- Air muscle of a training glove's thumb: bends it by 78 degrees at 1.6 bar and presses with 2.45 N at the loop.
- Datum: top of the steel strip beneath it, where the bend starts; tip toward -x.
- Strip: 9 x 0.3 mm, turned up 5 mm at x = -55.5 to take the tip's thrust. A soft pad lies 1.5 below the datum.
- Loop: 5 x 1 mm tape, crossing above the strip at x = -51.8.
- Root, in a rigid pocket 14.8 wide: a D-shaped metal plug, x = 11 to -3, for a bore 10.6 wide, floor at 2.5, roof centre at 9. Thread tied outside clamps the wall on it between x = 7 and 10.
- 0.3 mm aramid thread is wound round both along the bend.
- Tip closed, at most to x = -62.
- 50 a year, on skin. Resin printers, none for rubber; no steel moulds.

With a single bend and a closed tip, the chamber opens only at the root. A ribbed core can be drawn out there, so the whole piece is one casting in Shore A 30 silicone from a printed mould.

Twelve ribs at 4 mm pitch make the 48 mm that bend, with 0.8 mm grooves for the thread. The chamber follows the ribs behind walls of 1 mm, and 1.2 mm in the roof. The loop sits 28 mm from the middle of the bend, so 2.45 N needs only 0.07 N m. A groove's 125 mm2 at 7.3 mm gives 0.146 N m before any swelling. That is ample near straight, but at 78 degrees the strip springs back with 0.11 N m (190 GPa x 0.02 mm4 x 1.36 rad / 48 mm). This leaves 0.036 N m, or 1.3 N at the loop, less what the rubber takes. At full bend the 2.45 N thus hangs on the swelling: swollen, the muscle is rated to peak at 0.2 N m, which leaves 0.09 before the rubber's share. Measure the press there, at 1.6 bar, on the first casting.

The cap is 9.6 mm long and solid. A 4.8 mm slot lets the tape through above the strip and nips its edges, so it stays in place when open. Ahead of it, a 1 mm slot takes the turned-up end of the strip, which then carries the thrust. The front is rounded by 1.5 mm.

The part in CadQuery (millimetres):

```python
"""Thumb bladder.

The functions also build the fingers' bladders, each of two castings: a knuckle bladder, whose spigot is bonded into the middle block of an outer bladder.
The thumb's has neither spigot nor middle block, and takes only its count of ribs from DIGITS.
"""

import math
import cadquery as cq

CROWN = 9  # centre of the roof over the plate
BLOCK_R, RIB_R, GROOVE_R = 7.5, 7, 6.3
CHAMBER_R, FLOOR, CHAMBER_CORNER, CAP_STOP = 5.3, 2.5, 3, 1.5  # the chamber ends short of the last turn of thread
BELLOWS_T, BELLOWS_CORNER = GROOVE_R - CHAMBER_R, 2  # past plug and spigot the chamber is a bellows: its wall follows the ribs at this thickness
CHAMBER_DROP = 0.2  # its roof is this much thicker: roof and plate set how far a segment curls at full pressure
RIB_PITCH, GROOVE_W, RIB_FOOT = 4, 0.8, 5  # the ribs end round at their foot, over a smooth band
SET_BACK = GROOVE_W / 2  # of each block from the last turn, so that the end grooves are as wide as the others
MIDDLE_L, CAP_L = 15, 10
ROOT_L = 11
CAP_RAKE, CAP_EDGE, BEVEL, EDGE_R = 0.5, 1.5, 0.8, 1
GAP = 1.5
PAD_T = 2
PAD_Z = -GAP - PAD_T
SEAT_L, SEAT_W = 2.4, 11.2  # under each rib both lips have a seat for the pad; the thread runs between the seats
BOND, SPIGOT_PAST = 0.2, 1.5  # the film of adhesive on spigot and plug; the spigot ends under the outer bladder's first rib
PLATE_W = 9
PLATE_T = 0.3
PLATE_PLAY = 0.1
RECESS_W, LIP_H, LIP_R = PLATE_W + 2 * PLATE_PLAY, 0.8, 1.2  # the plate lies sunk between two lips, which keep the thread 0.5 off its edges
HOOK_H, HOOK_R, HOOK_SLOT = 5, 4 * PLATE_T, 1  # the plate's tip is bent up into the cap, ahead of the tip loop
NOSE_H, NOSE_ANGLE = 0.8, 30
NOSE_L = NOSE_H / math.tan(math.radians(NOSE_ANGLE))
LAND_L = 5
SEIZING_R = 7
SEIZING_L = 3
SEIZING_X = ROOT_L - LAND_L / 2
AIRWAY_D = 3
PORT_Z = (FLOOR + CROWN + CHAMBER_R) / 2
FINGER_ROLL = -10  # the fingers close toward the ball of the thumb, and the thumb's pad faces them
DIGITS = {
    "index": ((11, 10), (2.5, -34, -1.5), 8, 8.5, FINGER_ROLL),
    "middle": ((11, 10), (-2, -14.5, 2), 0.5, 0, FINGER_ROLL),
    "ring": ((11, 10), (2, 7, 1.5), -3, 0, FINGER_ROLL),
    "little": ((9, 8), (1, 29, -2.5), -5.5, 1, FINGER_ROLL),
    "thumb": ((12,), (18, -58.5, -46), 30, 48, 111),
}
TAPE_T = 1
LOOP_W = 5
LOOP_NIP, SLOT_WALL = 0.2, 1  # a loop runs through its block, over the plate that lifts it; the slot nips its edges, so that it stays there when open


def across(x):
    return cq.Workplane("YZ", origin=(x, 0, 0))


def dee(x, radius, bottom, corner, crown=CROWN):
    """A round roof about the crown, on straight sides and a flat bottom."""
    return (
        across(x)
        .moveTo(radius, crown)
        .lineTo(radius, bottom + corner)
        .tangentArcPoint((-corner, -corner))
        .lineTo(corner - radius, bottom)
        .tangentArcPoint((-corner, corner))
        .lineTo(-radius, crown)
        .threePointArc((0, crown + radius), (radius, crown))
        .close()
    )


def chamber(x, grown=0):
    return dee(x, CHAMBER_R + grown, FLOOR - grown, CHAMBER_CORNER + grown)


def rib(inset=0, crown=CROWN):
    """One rib about x = 0: over the roof, down both sides, and round at its feet. Inset by the wall, it is the rib's hollow."""
    half = (RIB_PITCH - GROOVE_W) / 2
    radius = (half ** 2 + (RIB_R - GROOVE_R) ** 2) / (2 * (RIB_R - GROOVE_R))
    inside = (GROOVE_R + CHAMBER_R) / 2 - inset
    centre, r = RIB_R - radius, radius - inset
    chord = math.sqrt(r ** 2 - (inside - centre) ** 2)
    diagonal = r * math.sqrt(0.5)

    def crest(z):
        return (
            cq.Workplane("XY", origin=(0, 0, z))
            .moveTo(-chord, inside)
            .threePointArc((0, centre + r), (chord, inside))
            .close()
        )

    foot = (
        cq.Workplane("XY", origin=(0, 0, RIB_FOOT))
        .moveTo(0, inside)
        .lineTo(chord, inside)
        .threePointArc((diagonal, centre + diagonal), (0, centre + r))
        .close()
        .revolve(180, (0, 0, 0), (0, 1, 0))
    )
    side = crest(RIB_FOOT).extrude(crown - RIB_FOOT).union(foot)
    roof = crest(crown).revolve(180, (0, 0, 0), (1, 0, 0))
    return roof.union(side).union(side.mirror("XZ"))


def row(bead, length, count):
    """Copies of a rib, centred on a ribbed length."""
    shape = bead.val()
    return (
        cq.Workplane("XY", origin=(-length / 2, 0, 0))
        .rarray(RIB_PITCH, 1, count, 1)
        .eachpoint(lambda loc: shape.moved(loc), True)
    )


def ribs(count):
    """A ribbed length from x = 0 toward the tip, with a flat-bottomed groove for the thread between its ribs and at both ends."""
    length = count * RIB_PITCH
    seats = (
        cq.Workplane("XY", origin=(-length / 2, 0, -GAP))
        .rarray(RIB_PITCH, 1, count, 1)
        .box(SEAT_L, SEAT_W, GAP, centered=(True, True, False))
    )
    return (
        dee(-length - SET_BACK, GROOVE_R, -LIP_H, LIP_R)
        .extrude(length + 2 * SET_BACK)
        .union(row(rib(), length, count))
        .union(seats)
    )


def block(x0, x1, bevels, raked=False):
    """A smooth block down to the pad, bevelled at the ends named by their x. A cap's front is raked and rounded."""
    smooth = (
        dee(x0, BLOCK_R, PAD_Z - 2 * CAP_EDGE, 2 * CAP_EDGE)
        .extrude(x1 - x0)
        .edges()
        .filter(lambda e: any(abs(e.Center().x - x) < 0.01 for x in bevels))
        .chamfer(BEVEL)
    )
    if raked:
        rake = cq.Plane(
            origin=(x0 + CAP_RAKE, 0, -GAP),
            xDir=(0, 1, 0),
            normal=(CROWN + BLOCK_R + GAP + EDGE_R, 0, CAP_RAKE),
        )
        smooth = smooth.cut(cq.Workplane(rake).rect(60, 60).extrude(-CAP_L))
        smooth = smooth.faces("<X").edges().fillet(CAP_EDGE)
    below = (
        cq.Workplane("XY", origin=((x0 + x1) / 2, 0, -GAP))
        .rect(x1 - x0 + 2, 3 * BLOCK_R)
        .extrude(2 * PAD_Z)
    )
    return smooth.cut(below)


def tip_loop_x(count):
    """From the start of the last ribbed length."""
    return -count * RIB_PITCH - SET_BACK - SLOT_WALL - (LOOP_W - LOOP_NIP) / 2


def hook_x(count):
    """Where the plate begins to bend up."""
    return tip_loop_x(count) - LOOP_W / 2


def bladder_ends(count, rooted, capped):
    return -count * RIB_PITCH - (CAP_L if capped else MIDDLE_L + SPIGOT_PAST), ROOT_L if rooted else MIDDLE_L - SET_BACK


def recess(count, capped, rear, bottom):
    """The plate's bed in a bladder's underside. In a cap it turns up into the slot for the hook."""
    bed = cq.Workplane("XZ").moveTo(rear, 0)
    if capped:
        back = hook_x(count) - HOOK_R
        front, top = back - HOOK_SLOT, HOOK_H + BOND
        bed = (
            bed.lineTo(back + HOOK_R, 0)
            .tangentArcPoint((-HOOK_R, HOOK_R))
            .lineTo(back, top)
            .lineTo(front, top)
        )
    else:
        front = -count * RIB_PITCH - SET_BACK
        bed = bed.lineTo(front, 0)
    return bed.lineTo(front, bottom).lineTo(rear, bottom).close().extrude(RECESS_W / 2, both=True)


def cores(count, capped, front, rear):
    """The chamber, and the airway that leads on through a spigot. The chamber's mouth at the rear takes a plug or a spigot,
    and ramps down into the bellows. The ribs are hollow, but for the first, which seats plug or spigot, and the last, which rims the end wall."""
    end = CAP_STOP - count * RIB_PITCH

    def waist(x):
        return dee(x, CHAMBER_R, BELLOWS_T, BELLOWS_CORNER, CROWN - CHAMBER_DROP)

    sections = [chamber(rear), chamber(-RIB_PITCH / 2), waist(-RIB_PITCH)]
    room = (
        cq.Workplane(obj=cq.Solid.makeLoft([section.val() for section in sections], True))
        .union(waist(end).extrude(-RIB_PITCH - end))
        .union(row(rib(BELLOWS_T, CROWN - CHAMBER_DROP), count * RIB_PITCH, count - 2))
    )
    # the rims of the hollow ribs: the other edges between the bellows' ends are level
    room = (
        room.edges()
        .filter(lambda e: end + 0.1 < e.Center().x < -RIB_PITCH - 0.1 and e.BoundingBox().zlen > 0.5)
        .fillet(BELLOWS_T)
    )
    if not capped:
        room = room.union(across(end).center(0, PORT_Z).circle(AIRWAY_D / 2).extrude(front - end))
    return room


def nosed(grown, x0, x1):
    """A length that goes into a chamber, with a lead-in at x0."""
    sections = [chamber(x0, grown - NOSE_H), chamber(x0 + NOSE_L, grown), chamber(x1, grown)]
    return cq.Workplane(obj=cq.Solid.makeLoft([section.val() for section in sections], True))


count = DIGITS["thumb"][0][0]
rooted = True
capped = True

end = -count * RIB_PITCH - SET_BACK
front, rear = bladder_ends(count, rooted, capped)
body = (
    ribs(count)
    .union(block(SET_BACK, rear, [SET_BACK] if rooted else [SET_BACK, rear]))
    .union(block(front, end, [end], raked=True) if capped else nosed(-BOND, front, end))
)
if rooted:
    # the seizing's groove
    groove_x = SEIZING_X - SEIZING_L / 2
    groove = (
        dee(groove_x, BLOCK_R + 1, PAD_Z, LIP_R)
        .extrude(SEIZING_L)
        .cut(dee(groove_x, SEIZING_R, -LIP_H, LIP_R).extrude(SEIZING_L))
    )
    body = body.cut(groove)
if capped:
    # the slots for the loops
    slots = (
        cq.Workplane("XZ")
        .pushPoints([(x, TAPE_T / 2) for x in ([tip_loop_x(count)] if rooted else [tip_loop_x(count), MIDDLE_L / 2])])
        .rect(LOOP_W - LOOP_NIP, TAPE_T)
        .extrude(BLOCK_R + 1, both=True)
    )
    body = body.cut(slots)
body = body.cut(recess(count, capped, rear, PAD_Z))
body = body.cut(cores(count, capped, front, rear))

result = body
```
